- The grip on the crank of a kitchen fruit peeler, held between thumb and fingers while it goes round.
- Spins freely on a steel pin fixed in the crank arm. From the arm's face outward, the pin is 6 mm in diameter for 32.6 mm, then has a head 10 mm across and 3 mm thick.
- The head must not stand out where it can rub the palm.
- Normal force is 25 N; someone leaning on it gives 100 N across the pin.
- Wet, sticky hands, and damp cloths afterwards.
- On show in the kitchen.
- 4,000 a year.

Beech is warm to hold and turns cleanly, with the grain along the axis. Lacquer keeps juice out. Wood still swells, so the bore is 6.5 mm on the 6 mm pin; a close fit could seize in a damp kitchen.

The knob is 36 mm long. A recess 11 mm wide and 4 mm deep takes the pin's head and leaves 32 mm of bore on the shank. The head ends 32.6 + 3 = 35.6 mm from the arm's face, so with a 35 mm knob and a 3 mm recess it would stand 0.6 mm proud when the knob is pushed against the arm, and could rub the palm. In the 36 mm knob the head always lies at least 0.4 mm below the end, and the bore is still 32 mm long. At 100 N that is only 100 / (6 × 32) = 0.5 MPa on the wood.

The outline swells from a 13 mm neck to a 22 mm belly towards the outer end, so the fingers don't slide off. The neck keeps 3.25 mm of wood round the bore. The thin spot is the mouth of the recess, with 1 mm of wall, though the knob widens quickly behind it.

The model, in OpenSCAD:

```openscad
// Knob.

$fn = 96;

KNOB_L = 36;
KNOB_D = 22;
KNOB_NECK_D = 13;
KNOB_BORE = 6.5;
KNOB_HEAD_D = 10;
KNOB_RECESS = 4; // sinks the pin's 3 mm head, even with the knob pushed against the arm

ARC_STEPS = 24;
eps = 0.01;

// Direction from p to q, in degrees.
function heading(p, q) = atan2(q[1] - p[1], q[0] - p[0]);

// Direction in which an arc from p to q ends, if it sets off along a.
function end_heading(p, a, q) = 2 * heading(p, q) - a;

// Points of the arc from p to q that sets off along a, without p itself.
function tangent_arc(p, a, q) =
    let (turn = heading(p, q) - a, chord = norm(q - p))
    [for (i = [1:ARC_STEPS])
        let (t = turn * i / ARC_STEPS)
        p + chord * sin(t) / sin(turn) * [cos(a + t), sin(a + t)]];

// Radius and z along the knob, from its neck to its end.
function knob_curve() =
    let (
        neck = [KNOB_NECK_D / 2, 6],
        waist = [KNOB_NECK_D / 2 + 2.5, KNOB_L / 2],
        belly = [KNOB_D / 2, KNOB_L - 9],
        end = [KNOB_HEAD_D / 2 + 1.5, KNOB_L],
        a_neck = 90,
        a_waist = end_heading(neck, a_neck, waist),
        a_belly = end_heading(waist, a_waist, belly)
    )
    concat(
        [[KNOB_NECK_D / 2, 0], neck],
        tangent_arc(neck, a_neck, waist),
        tangent_arc(waist, a_waist, belly),
        tangent_arc(belly, a_belly, end)
    );

module knob() {
    difference() {
        rotate_extrude()
            polygon(concat(knob_curve(), [[0, KNOB_L], [0, 0]]));

        translate([0, 0, -eps])
            cylinder(d = KNOB_BORE, h = KNOB_L + 2 * eps);
        translate([0, 0, KNOB_L - KNOB_RECESS])
            cylinder(d = KNOB_HEAD_D + 1, h = KNOB_RECESS + eps);
    }
}

knob();
```
